An aluminium piston must never touch the anodised tube it runs in, and this ring keeps them apart. The tube's bore is 63.5 mm and the piston 62.7 mm; centred on the ring's mid-plane, the piston has a groove 60.15 mm across and 6.3 mm wide. The ring has to pass over the solid piston to reach its groove. It slides at up to 500 mm/s on air without oil, at 5 to 60 °C, under a side load of 200 N. Sealing is done elsewhere, so air may pass. The yearly need is 5,000.

Greased acetal slides well on anodised aluminium and is springy enough to open over the piston, so the ring is moulded with a 2 mm split. The split also takes up heat: 40 °C of warming lengthens the 198 mm circumference by about 0.9 mm.

The ring is 1.5 mm thick and 63.15 mm across. It stands 0.225 mm a side above the piston and leaves 0.175 mm to the tube, so it takes the contact. Its 6 mm width has 0.3 mm of play in the groove and carries 200/(63.15 × 6) = 0.53 MPa. At 500 mm/s that makes 0.53 × 0.5 = 0.26 MPa·m/s, over twice the 0.1 or so that plain acetal bears in steady dry running. So the ring doesn't run dry: ring and tube are greased at assembly, with a grease made for cylinders on oil-free air. Friction's heat sets that limit, and grease brings acetal's friction from about 0.3 down to 0.1 or less. The greased ring then makes at most 0.26 × 0.1 = 0.026 W/mm², against 0.1 × 0.3 = 0.03 W/mm² for dry acetal at its limit. The mould parts at mid-width, and both faces lean by 0.5° from there so that the ring releases.

The part in build123d (millimetres):

```python
"""Wear ring; it and the tube are greased at assembly, as dry acetal would overheat."""

import math
from build123d import *

INCH = 25.4
BORE = 2.5 * INCH
WEAR_D = BORE - 0.35
WEAR_T = 1.5
WEAR_W = 6
WEAR_GAP = 2
WEAR_GROOVE_D = WEAR_D - 2 * WEAR_T
WEAR_DRAFT = 0.5


def half_section(*corners):
    """A half section about Z, from (diameter, z) corners."""
    with BuildSketch(Plane.XZ) as sketch:
        with BuildLine():
            Polyline(*[(d / 2, z) for d, z in corners], close=True)
        make_face()
    return sketch.sketch


lean = WEAR_W * math.tan(math.radians(WEAR_DRAFT))
with BuildPart() as part:
    revolve(half_section((WEAR_GROOVE_D, 0), (WEAR_D, 0), (WEAR_D - lean, WEAR_W / 2), (WEAR_GROOVE_D + lean, WEAR_W / 2)))
    mirror(about=Plane.XY)
    with Locations((0, WEAR_D / 2)):
        Box(WEAR_GAP, 4 * WEAR_T, WEAR_W, mode=Mode.SUBTRACT)

result = part.part
```
